Needed: the shaft that swings the rail and arm of a sprue picker through 90 degrees. 300 a year.

Positions run along the axis from the outer face of the rail-side bearing, positive toward the crank.
- Two 6008 bearings (40 mm bore, 15 mm wide) at 0 to 15 and 102 to 117. An internal circlip in the housing stands inboard of each outer ring.
- Rail bracket: hub bore 40 mm, from -56 to -32.
- Crank: hub bore 40 mm, from 201 to 226.
- Both hubs are slit and pinched, with keyways for 12 × 8 × 25 keys on the same side.
- The drive cylinder loads the crank with up to 1,950 N in the plane at 186, and gives up to 187 N m of torque, at the smallest swing setting.
- The rail's overhang adds about 80 N m of bending at the first bearing.
- The shaft must not move endwise. Both bearings and the crank go on from the crank end.
- Low mass is wanted.

The bearings and hubs set 40 mm as the working diameter; the rest is order of assembly and endwise location. A 48 mm collar fills the space between rail bracket and first bearing and locates both. A circlip groove just outside the second bearing closes the other end.

The first bearing has to pass over the second one's seat. To ease its way, the crank's end is 39.98 mm and the length between the bearings is relieved to 39.4 mm; the seats themselves are 40.01 mm.

A 25 mm bore saves about 1.1 kg. Bending from the crank load is worst at the circlip groove, 37.5 mm across: 1,950 N × 69 mm over 4,155 mm³ gives 32 MPa, with 22.5 MPa of shear from the torque. C45 carries that easily.

The keyways are 5 mm deep, leaving 2.5 mm above the bore, and run out at the shaft's ends. The shaft is turned from hollow bar with both bearing seats in one chucking; the keyways are milled and the seats ground.

CAD program (CadQuery, mm):

```python
"""Swing shaft, along x toward the crank. The outer face of the rail-side bearing, the brief's zero, is at x = -50."""

import cadquery as cq

LEAD_IN = 0.5
BEARING_FIT, HUB_FIT = 0.01, 0.02  # over on a bearing's k5 seat; under in a pinched hub
HEAD_LEFT = -50
HEAD_RIGHT = 67
SHAFT_D, SHAFT_BORE, COLLAR_D, SHAFT_PROUD = 40, 25, 48, 2
BEARING_W = 15
SHAFT_WAIST = 39.4
SHAFT_RAMP = 1.5
CIRCLIP_D = 37.5
CIRCLIP_GROOVE = 1.85
KEY_W = 12
KEY_H = 8
KEY_L = 25
KEY_SEAT = 5
ROOT_X = -106
ROOT_T = 24
CRANK_X = 176
CRANK_HUB_T = 25

CIRCLIP_X, SHAFT_SEAT_D, HUB_SEAT_D = HEAD_RIGHT + 0.1, SHAFT_D + BEARING_FIT, SHAFT_D - HUB_FIT
SHAFT_LEFT = ROOT_X - SHAFT_PROUD
SEAT_ENDS = (HEAD_LEFT + BEARING_W, HEAD_RIGHT - BEARING_W)

# (x, radius) points
WAIST = [
    (SEAT_ENDS[0], SHAFT_SEAT_D / 2),
    (SEAT_ENDS[0] + SHAFT_RAMP, SHAFT_WAIST / 2),
    (SEAT_ENDS[1] - SHAFT_RAMP, SHAFT_WAIST / 2),
    (SEAT_ENDS[1], SHAFT_SEAT_D / 2),
]
SEAT_LEAD_IN = [(CIRCLIP_X - SHAFT_RAMP, SHAFT_SEAT_D / 2), (CIRCLIP_X, SHAFT_WAIST / 2)]
SHAFT = [
    (SHAFT_LEFT + LEAD_IN, SHAFT_BORE / 2),
    (SHAFT_LEFT, SHAFT_BORE / 2 + LEAD_IN),
    (SHAFT_LEFT, HUB_SEAT_D / 2 - 1),
    (SHAFT_LEFT + 1, HUB_SEAT_D / 2),
    (ROOT_X + ROOT_T, HUB_SEAT_D / 2),
    (ROOT_X + ROOT_T, COLLAR_D / 2 - LEAD_IN),
    (ROOT_X + ROOT_T + LEAD_IN, COLLAR_D / 2),
    (HEAD_LEFT - LEAD_IN, COLLAR_D / 2),
    (HEAD_LEFT, COLLAR_D / 2 - LEAD_IN),
    (HEAD_LEFT, SHAFT_SEAT_D / 2),
    *WAIST,
    *SEAT_LEAD_IN,
    (CIRCLIP_X, CIRCLIP_D / 2),
    (CIRCLIP_X + CIRCLIP_GROOVE, CIRCLIP_D / 2),
    (CIRCLIP_X + CIRCLIP_GROOVE, HUB_SEAT_D / 2),
    (CRANK_X - 1, HUB_SEAT_D / 2),
    (CRANK_X, HUB_SEAT_D / 2 - 1),
    (CRANK_X, SHAFT_BORE / 2 + LEAD_IN),
    (CRANK_X - LEAD_IN, SHAFT_BORE / 2),
]

# Each keyway has its round end at the hub's inner face and runs out past the shaft's end
KEYWAY_CENTRES = [
    (ROOT_X + ROOT_T - 0.5 - KEY_L, 0),
    (CRANK_X - CRANK_HUB_T - 0.5 + KEY_L, 0),
]

keyways = (
    cq.Workplane("XZ", origin=(0, KEY_SEAT - SHAFT_D / 2, 0))
    .pushPoints(KEYWAY_CENTRES)
    .slot2D(2 * KEY_L, KEY_W)
    .extrude(KEY_H)
)

result = (
    cq.Workplane("XY")
    .polyline(SHAFT)
    .close()
    .revolve(360, (0, 0), (1, 0))
    .cut(keyways)
)
```
